A 40 mm lift rod ends in a box, held by a 16 mm pin that runs front to back through the rod's centre. The box's walls are much further apart than the rod is thick: their inner faces lie 54 in front of the rod's axis and 34 behind it. Design what keeps the pin from being bent.

The rod leans up to 14° sideways about the pin. The box's cheeks stand 35 either side of the axis. Below, the machine's cover can come within 24 of the pin's axis, and nothing may touch it. The lift can push 28 kN along the rod. Your part should stay on the rod while the pin is being fitted. Wet cement, washed daily; 300 a year.

Without a filler the pin would stand free for 34 mm in front of the rod. The front wall's 10.8 kN over that length makes 370 N m, some 900 MPa in a 16 mm pin. So the block carries the pin over its whole length: 87 long in the 88 space, bored 40 for the rod and reamed 16 across.

It is sawn from S355 bar and milled. Width is 52, which leaves 6 beside the rod. Height is 32, from 11 below the pin to 21 above. At 14° its lowest corner comes to 17 below the axis and its widest to 30 from the centre, so it clears cover and cheeks.

An M6 thread in the front, 14 above the pin, takes a set screw that holds the block on the rod during fitting. It is zinc-plated.

CAD program (FreeCAD, mm):

```python
"""Rod foot. Fills the foot box, so that the pin isn't bent between the box's plates and the rod. Its underside clears the cover at full slope and pitch"""

import FreeCAD as App
import Part
from FreeCAD import Vector

Y, Z = Vector(0, 1, 0), Vector(0, 0, 1)
ROD_D = 40
FOOT_PLATE_T = 8
FOOT_FRONT = -62
FOOT_BACK = 42
ROD_FOOT_W = 52
ROD_FOOT_ENDS = (-11, 21)
FOOT_SCREW_Z = 14
PIN_HOLE = 16
FORK_GAP = FOOT_BACK - FOOT_FRONT - 2 * FOOT_PLATE_T

front, (low, high) = FOOT_FRONT + FOOT_PLATE_T + 0.5, ROD_FOOT_ENDS
foot = Part.makeBox(ROD_FOOT_W, FORK_GAP - 1, high - low, Vector(-ROD_FOOT_W / 2, front, low))
foot = foot.cut(Part.makeCylinder(ROD_D / 2, high - low, Vector(0, 0, low), Z))
foot = foot.cut(Part.makeCylinder(PIN_HOLE / 2, FORK_GAP, Vector(0, front, 0), Y))
foot = foot.cut(Part.makeCylinder(6 / 2, -front, Vector(0, front, FOOT_SCREW_Z), Y))

result = foot
Part.show(result)
```
